We need the plate on which a desktop robot hand stands. It carries the pedestal and, behind it, the controller board.

Datum: the wrist's turning axis, y to the rear.
- Pedestal: three upright walls, 43 mm wide and 3.5 mm thick, 120° apart round (0, 7.5), the first to the front. Inner faces are 39 mm out. Each wall has two tabs 5.5 mm wide, 14.25 mm either side of its middle, and M3 threads at ±7 mm.
- Board: 70 x 70 mm, from x = -39 and y = 65; M3 holes at (±26, 71) and (±26, 129).
- A 6 mm cable bundle runs along x over (24, 58.5) and must be held there.
- Spare cable inside the pedestal must be reachable from below.
- Feet: M3, 8 mm high.

Desk room is 230 x 130 mm. The load is 6 N of weight and a 2 N m twist on the pedestal. We build 1,000 a year and have no tooling money.

Everything on this plate is a hole or a slot, so I laser-cut it from 3.5 mm black acrylic, with no tooling. The 2 N m twist comes to 2/(3 x 0.041) = 16 N per wall, which tabs and screws share.

The outline is 115 mm wide round the pedestal, whose outer corners reach x = 48, and narrows to an 82 mm tail for the board. Overall it is 200 mm long.

Wall slots are 5.8 x 4 mm. The 0.5 mm over the wall's thickness takes up cast sheet that varies by a tenth. All M3 holes are 3.4 mm.

Six feet stand at x = ±35, at the front, the middle and the tail, so the board's end is carried too. Two slots, 3.5 x 2.5 mm with centres 8.3 mm apart, take a cable tie round the bundle. A 46 mm hole under the pedestal lets fingers reach the spare cable.

The model, in CadQuery:

```python
"""Base plate."""

import cadquery as cq

ACRYLIC = 3.5  # black cast sheet
M3_HOLE = 3.4
SLOT_PLAY = 0.3
SHEET_PLAY = 0.5
BASE_HALF = [(38.5, -50), (57.5, -32), (57.5, 46), (41, 66), (41, 150)]  # right half: x, y
CORNER_R = 4
FEET = [(x, y) for y in (-39, 54, 141) for x in (-35, 35)]
CABLE_HOLE_D = 46
PEDESTAL_Y = 7.5  # centre of the three walls
WALL_TURNS = (0, 120, 240)
WALL_R = 39  # centre to a wall's inner face
WALL_SCREW_X = 7
WALL_TABS = [(-17, -11.5), (-2.5, 2.5), (11.5, 17)]
BOARD_Y = 100
BOARD_HOLES = [(x, y) for y in (-29, 29) for x in (-26, 26)]
WRAP_D = 6
TIE_SLOT = (3.5, 2.5)
BASE_TIE = (24, 58.5)
TIE_SPAN = WRAP_D + TIE_SLOT[1] - 0.2  # between the middles of its slots


def make_base_plate():
    base = (
        cq.Workplane("XY")
        .polyline(BASE_HALF + [(-x, y) for x, y in reversed(BASE_HALF)])
        .close()
        .extrude(ACRYLIC)
        .edges("|Z")
        .fillet(CORNER_R)
        .faces(">Z")
        .workplane(origin=(0, 0, 0))
        .pushPoints([(0, PEDESTAL_Y)])
        .hole(CABLE_HOLE_D)
        .pushPoints(FEET + [(x, BOARD_Y + y) for x, y in BOARD_HOLES])
        .hole(M3_HOLE)
        .pushPoints([(BASE_TIE[0], BASE_TIE[1] + side * TIE_SPAN / 2) for side in (-1, 1)])
        .rect(*TIE_SLOT)
        .cutThruAll()
    )

    # tab slots and screw holes of one wall
    a, b = WALL_TABS[0]
    wall = (
        cq.Workplane("XY", origin=(0, PEDESTAL_Y - WALL_R - ACRYLIC / 2, 0))
        .pushPoints([((a + b) / 2, 0) for a, b in WALL_TABS[::2]])
        .rect(b - a + SLOT_PLAY, ACRYLIC + SHEET_PLAY)
        .pushPoints([(-WALL_SCREW_X, 0), (WALL_SCREW_X, 0)])
        .circle(M3_HOLE / 2)
        .extrude(ACRYLIC)
    )
    for turn in WALL_TURNS:
        base = base.cut(wall.rotate((0, PEDESTAL_Y, 0), (0, PEDESTAL_Y, 1), turn))
    return base


result = make_base_plate()
```
